This part holds the supply socket in the foot of a robot arm and fills the window round it. Users will trip over the cable, so reckon with a 200 N tug on the plug.

Datum: the foot's upright axis and its underside. The window is 62 mm wide and 24 high, open at the bottom, with 10 mm radii at its upper corners. Behind it, a vertical groove on each side forms a slot 72 mm long and 8 wide with round ends, centred 45 mm from the axis. The roof has two M3 threads, 6.5 deep, in the slot's middle line, 32 mm each side of centre. A plate closes the bottom after assembly.

The socket is a D-sub 17W2. Its body is 41.3 × 10.7 mm, its flange 53 × 12.5, and its two M3 jack posts are 47.04 apart. The plug's hood needs 57 × 17. Nothing may stand more than 70 mm from the axis. Quantity: 200 a year.

A tug on the plug should load the foot and not the panel's small screws. The panel is therefore a 71.8 × 7.8 mm slab with round ends that slides up into the grooves; their front lips take the pull. On its way there it passes through the two jack posts: 100 N each, or 20 MPa on an M3's 5.03 mm², which they bear easily.

Two M3 × 25 screws from below draw it against the roof. Their heads sit in counterbores 4.3 mm deep, and the panel is 23.8 high, so it hangs 0.2 clear of the closing plate.

It is milled from 6061-T6, which gives the jack posts threads through the full 7.8 mm. The socket's body passes a 41.7 × 11.1 opening, 0.4 larger than itself.

In front, a rim 9 mm deep fills the window with 0.2 all round. Its 57 × 17 opening admits the plug's hood and shields the socket from side knocks; most of the hood stands outside it, unshielded. Black anodising makes the rim read as a dark window and needs no paint in the close fits.

The model, in build123d:

```python
"""Socket panel. Its top edge lies on z = 0, the window's roof, 24 mm above the foot's underside; it hangs clear of the plate.
x points outward, from the slot's middle line, 45 mm from the foot's axis."""

from build123d import *

CLEAR = {2.5: 2.9, 3: 3.4, 5: 5.5, 8: 9}
WINDOW_W = 62
WINDOW_H = 24
WINDOW_R = 10
PANEL_W = 72
PANEL_T = 8
PANEL_PLAY = 0.2
PANEL_GRIP, PANEL_BORE = 19.5, 6  # two screws draw the panel up against the window's roof
SHROUD = 9  # the panel's black rim fills the window
HOOD_ROOM = (57, 17)  # in that rim, for the plug's hood
SUB_REAR = (41.3, 10.7, 4.5)
SUB_HOLES = 47.04
SUB_CORNER = 3
SUB_PLAY = 0.4
FLIP = Rot(180, 0, 0)
PANEL_SCREWS = [(0, side * (PANEL_W - PANEL_T) / 2) for side in (1, -1)]
SUB_POSTS = [(side * SUB_HOLES / 2, 0) for side in (1, -1)]
PANEL_FRONT = Plane(((PANEL_T - PANEL_PLAY) / 2, 0, -WINDOW_H / 2), (0, 1, 0), (1, 0, 0))

height = WINDOW_H - PANEL_PLAY
with BuildPart() as panel:
    with BuildSketch():
        SlotOverall(PANEL_W - PANEL_PLAY, PANEL_T - PANEL_PLAY, rotation=90)
    extrude(amount=-height)
    with BuildSketch(PANEL_FRONT) as rim:
        Rectangle(WINDOW_W - 2 * PANEL_PLAY, WINDOW_H - 2 * PANEL_PLAY)
        fillet(rim.vertices().group_by(Axis.Y)[-1], WINDOW_R - PANEL_PLAY)
        RectangleRounded(*HOOD_ROOM, SUB_CORNER + 1, mode=Mode.SUBTRACT)
    extrude(amount=SHROUD)
    with BuildSketch(PANEL_FRONT):
        RectangleRounded(SUB_REAR[0] + SUB_PLAY, SUB_REAR[1] + SUB_PLAY, SUB_CORNER)
        with Locations(*SUB_POSTS):
            Circle(3 / 2)
    extrude(amount=-PANEL_T, mode=Mode.SUBTRACT)
    with Locations(Pos(0, 0, -height) * FLIP), Locations(*PANEL_SCREWS):
        CounterBoreHole(CLEAR[3] / 2, PANEL_BORE / 2, height - PANEL_GRIP)

result = panel.part
```
